Coil saddles stand loose on the deck of a rail cart, and a crane sets them down. Each needs four small stops welded to the deck, two at each end, to keep it from sliding along the track.

The saddle's end face is flat and upright from the deck, and its base plate is 20 thick. A stop stands 5 mm away from that face, centred on the saddle's corner, so only half its length has the saddle in front of it. The crane driver cannot place a saddle to 5 mm; about 20 more would help.

When the fully loaded cart hits its buffers, a loaded saddle of 28 t is slowed at 1 m/s², and two stops share the force: 14 kN each. The deck is painted and gets knocked about. With 16 to a cart, that makes 640 a year.

The force is small for solid steel, so the shape follows from the crane driver's aim. At 640 a year, sawn flat bar with one milled bevel is the cheapest way to it. S235 welds easily and is strong enough.

The stop is 120 long, 60 wide and 70 high. The side that faces the saddle is bevelled 20 back, at 30° from the vertical. With the play of 5, a saddle that comes down up to 25 off still slides into place.

The bevel uses the upper 35 mm and leaves 35 mm of upright face, more than the 20 of the saddle's base. The saddle therefore pushes on a flat face and cannot climb. With 14 kN at the top of that face, a root of 120 x 60 sees only 7 MPa.

CAD program (build123d, mm):

```python
"""End stop."""

from math import radians, tan
from build123d import *

STOP = (120, 60, 70)
STOP_LEAD, STOP_LEAD_ANGLE = 20, 30  # the bevel leads a saddle in; the angle is from the vertical


def outline(points):
    with BuildSketch() as sketch:
        with BuildLine():
            Polyline(*points, close=True)
        make_face()
    return sketch.sketch


def stop_section(width, height):
    """Bevelled on the -y side, which faces the saddle."""
    drop = STOP_LEAD / tan(radians(STOP_LEAD_ANGLE))
    return [(-width / 2, 0), (width / 2, 0), (width / 2, height), (STOP_LEAD - width / 2, height), (-width / 2, height - drop)]


def stop_bar(length, width, height):
    with BuildPart() as part:
        extrude(Plane.YZ * outline(stop_section(width, height)), length / 2, both=True)
    return part.part


result = stop_bar(*STOP)
```
